The encoder at the back of a servo motor needs a cover that also carries its receptacle. Datum: the motor's rear face, on the shaft's axis.
- Four M4 screws at ±34, ±34 mm hold it. A gasket 1.5 mm thick is to be squeezed to 1.2 mm.
- Inside: a boss on the motor's face, 72 mm across and 7 mm high; a board 66 mm across at 19 mm, with plugs to 29 mm and leads looping to about 36 mm.
- Receptacle facing up, 22 mm behind the datum, its seat 56 mm above the axis: flange 38.1 mm square, body 28 mm across and 10 mm deep with its cups, four M3 screws at ±14.7 mm, O-ring 30 x 1.5.
- The motor is 130 mm square; the cover must stay within that outline and 50 mm of length.
- Dust, splashes, over 100 °C.
- 2,000 a year.

A drum 78 mm across houses the board and clears the boss by 0.3 mm all round, and a tower 42 mm wide rises from it to the receptacle. Both are open towards the motor, so the die casting in A380 needs no slides; walls are 2.5 mm with 1.5° of draft. At 44 mm long, the cover leaves about 5 mm behind the looped leads.

The receptacle's seat faces across the die's draw. It is cast 1.5 mm high, less the draft, which leaves about 0.4 mm at the closed end, and milled flat, together with its 29 mm hole and the O-ring's recess. Two ribs inside the tower run along the draw and give the M3 screws depth: their holes are 5.5 mm deep and end blind, so no thread passes the seal.

The flange is 84 mm wide and 4 mm thick, with the M4 holes outside the drum. Its gasket lies in a recess 1.2 mm deep within a 1 mm metal rim, so the screws clamp metal on metal.

The part in CadQuery (millimetres):

```python
"""Encoder cover."""

import cadquery as cq

AT_MOTOR = 157
BRACKET_T = 11
FRAME_L = 77
LIP_T = 5
AT_FRAME = AT_MOTOR + BRACKET_T
AT_REAR_BRACKET = AT_FRAME + FRAME_L
AT_MOTOR_END = AT_REAR_BRACKET + LIP_T
SIGNAL_SHELL = (31.8, 38.1, 29.4, 28)  # MS3102 size 20
AT_SIGNAL = 272
RUBBER_T, RUBBER_SET, STOP_W, RUBBER_PLAY = 1.5, 1.2, 1, 0.2  # free, fitted, the metal rim round a gasket, play in the recess
SIGNAL_RING = 30
COVER_WALL = 2.5
DIE_DRAFT = 1.5
COVER_D, COVER_L, TOWER_W, TOWER_TOP, TOWER_ROOF = 78, 44, 42, 56, 3.5
RIB_W, RIB_DEPTH = 7, 8  # inside the tower, for the receptacle's screws
COVER_FLANGE_W, COVER_FLANGE_T, COVER_FLANGE_R, COVER_SCREW_PITCH = 84, 4, 8, 68
CLEARANCE_HOLE = {3: 3.4, 4: 4.5, 5: 5.5, 8: 9}
SIGNAL_HOLE_L = 5.5


def corners(x, y):
    return [(x, y), (-x, y), (-x, -y), (x, -y)]


COVER_SCREW_SPOTS = corners(COVER_SCREW_PITCH / 2, COVER_SCREW_PITCH / 2)
SIGNAL_SCREW_SPOTS = corners(SIGNAL_SHELL[2] / 2, SIGNAL_SHELL[2] / 2)


def within(half_width, low, high):
    """Selects a sketch's corners between two heights, up to half_width from the middle."""
    return cq.selectors.BoxSelector((-half_width, low, -1), (half_width, high, 1))


def ring_recess(bore):
    """The diameter of the recess for a receptacle's O-ring."""
    return bore + 2 * RUBBER_T + RUBBER_PLAY


def keyhole(diameter, width, top, corner):
    """The encoder cover's section: a drum with the receptacle's tower on it."""
    return (
        cq.Sketch()
        .circle(diameter / 2)
        .push([(0, top / 2)])
        .rect(width, top)
        .reset()
        .clean()
        .vertices(within(diameter, 1, top + 1))
        .fillet(corner)
        .reset()
    )


def cover_flange(top):
    tower = TOWER_W + 4
    return (
        cq.Sketch()
        .rect(COVER_FLANGE_W, COVER_FLANGE_W)
        .vertices()
        .fillet(COVER_FLANGE_R)
        .reset()
        .push([(0, top / 2)])
        .rect(tower, top)
        .reset()
        .clean()
        .vertices(within(tower / 2 + 1, 1, top + 1))
        .fillet(3)
        .reset()
    )


def cover_seal(inset):
    """The outline of the gasket, or of its recess in the cover's flange."""
    return keyhole(COVER_FLANGE_W - 2 * inset, TOWER_W + 4 - 2 * inset, TOWER_TOP - inset, 3)


def cover_core():
    """The room inside the cover, round the tower's two ribs, and the gasket's recess."""
    wall, under, roof = TOWER_W / 2 - COVER_WALL, TOWER_TOP - RIB_DEPTH, TOWER_TOP - TOWER_ROOF
    rib_corners = within(wall - RIB_W + 1, under - 1, under + 1)
    room = (
        cq.Sketch()
        .circle(COVER_D / 2 - COVER_WALL)
        .push([(0, under / 2)])
        .rect(2 * wall, under)
        .reset()
        .push([(0, roof / 2)])
        .rect(2 * (wall - RIB_W), roof)
        .reset()
        .clean()
        .vertices(within(COVER_D, 1, roof + 1) - rib_corners)
        .fillet(2.5)
        .reset()
        .vertices(rib_corners)
        .fillet(1.5)
        .reset()
    )
    recess = cq.Workplane("XY").placeSketch(cover_seal(STOP_W)).extrude(RUBBER_SET, taper=3)
    return (
        cq.Workplane("XY")
        .placeSketch(room)
        .extrude(COVER_L - COVER_WALL, taper=DIE_DRAFT)
        .faces(">Z")
        .edges()
        .fillet(0.8)
        .union(recess)
    )


def make_cover_casting():
    flange = (
        cq.Workplane("XY")
        .placeSketch(cover_flange(TOWER_TOP + 3))
        .extrude(COVER_FLANGE_T, taper=DIE_DRAFT)
    )
    body = (
        cq.Workplane("XY")
        .placeSketch(keyhole(COVER_D, TOWER_W, TOWER_TOP + 1.5, 3))
        .extrude(COVER_L, taper=DIE_DRAFT)
        .faces(">Z")
        .edges()
        .fillet(1.2)
        .union(flange)
    )
    flange_top = body.faces("|Z").faces(">Z[1]").val()
    body = body.newObject(flange_top.innerWires()[0].Edges()).fillet(0.8)
    return body.cut(cover_core())


# the receptacle's seat on the tower; its y runs to the rear
seat = cq.Plane(origin=(0, TOWER_TOP, AT_SIGNAL - AT_MOTOR_END), xDir=(-1, 0, 0), normal=(0, 1, 0))

result = (
    make_cover_casting()
    .cut(cq.Workplane(seat).box(COVER_FLANGE_W, 2 * COVER_L, TOWER_ROOF, centered=(True, True, False)))
    .copyWorkplane(cq.Workplane(seat))
    .pushPoints([(0, 0)])
    .cboreHole(SIGNAL_SHELL[3] + 1, ring_recess(SIGNAL_RING), RUBBER_SET, RIB_DEPTH + 2)
    .pushPoints(SIGNAL_SCREW_SPOTS)
    .hole(3, SIGNAL_HOLE_L)
    .copyWorkplane(cq.Workplane("XY", origin=(0, 0, COVER_FLANGE_T)))
    .pushPoints(COVER_SCREW_SPOTS)
    .hole(CLEARANCE_HOLE[4])
)
```
